- Stands a satellite and compass antenna on a drone's lid. The compass must keep its heading to the nose.
- Lid: 0.8 sheet, with a 3.2 hole for an M3 × 6 screw from below, and a 1.6 hole 5.75 to one side for a 1.5 spring pin.
- Lead slots in the lid begin 9.5 from the screw's axis on both sides and must stay open.
- Mast: a 4 mm rod whose lower end sits 11 above the lid. A 1.5 × 8 spring pin crosses it 3.5 above that end. It runs fore and aft, square to the line from the screw to the lid's pin hole.
- Load: a 27 g antenna about 85 above the lid, shaken at 3 g.
- Outdoors; 60 a year.

The shaking load is small: 0.027 × 29.4 × 85 = 67 N mm. What matters is a square seat and a fixed heading.

The foot is turned from 6061-T6 in one piece. A flange 15 across and 3 thick spreads the load on the thin lid and stays 2 clear of the lead slots. A 9 mm neck, which ends 18 above the lid, holds the rod in a bore 4.1 wide and 7 deep, with 0.05 all round for glue.

One screw would let the foot turn, so the spring pin through the flange locks it to the lid, and a second one through the neck locks the rod. The neck is just wider than that 8 mm pin is long. The M3 thread is 7.5 deep from below, more than the screw needs. Both pin holes are drilled in one jig, which sets their angle.

CAD program (build123d, mm):

```python
"""Mast foot. Pins through flange and neck keep the compass to the nose"""

from build123d import *

M3 = 3
M3_DEPTH = 7.5
M3_DRILL = 2.5
MAST_PIN = 1.5
MAST_D = 4
MAST_SEAT = 7
FOOT_D, FOOT_FLANGE, FOOT_NECK, FOOT_H = 15, 3, 9, 18
FOOT_PIN_X, MAST_PIN_END = 5.75, 3.5
ON_FLOOR, HANGING = (Align.CENTER, Align.CENTER, Align.MIN), (Align.CENTER, Align.CENTER, Align.MAX)

with BuildPart() as foot:
    Cylinder(FOOT_D / 2, FOOT_FLANGE, align=ON_FLOOR)
    Cylinder(FOOT_NECK / 2, FOOT_H, align=ON_FLOOR)
    chamfer(foot.edges().sort_by(Axis.Z)[-1], 1)
    Hole(M3_DRILL / 2)
    Cylinder(M3 / 2, M3_DEPTH, align=ON_FLOOR, mode=Mode.SUBTRACT)
    with Locations((0, 0, FOOT_H)):
        Cylinder(MAST_D / 2 + 0.05, MAST_SEAT, align=HANGING, mode=Mode.SUBTRACT)
    with Locations((-FOOT_PIN_X, 0), Pos(0, 0, FOOT_H - MAST_SEAT + MAST_PIN_END) * Rot(90, 0, 0)):
        Hole(MAST_PIN / 2)

result = foot.part
```
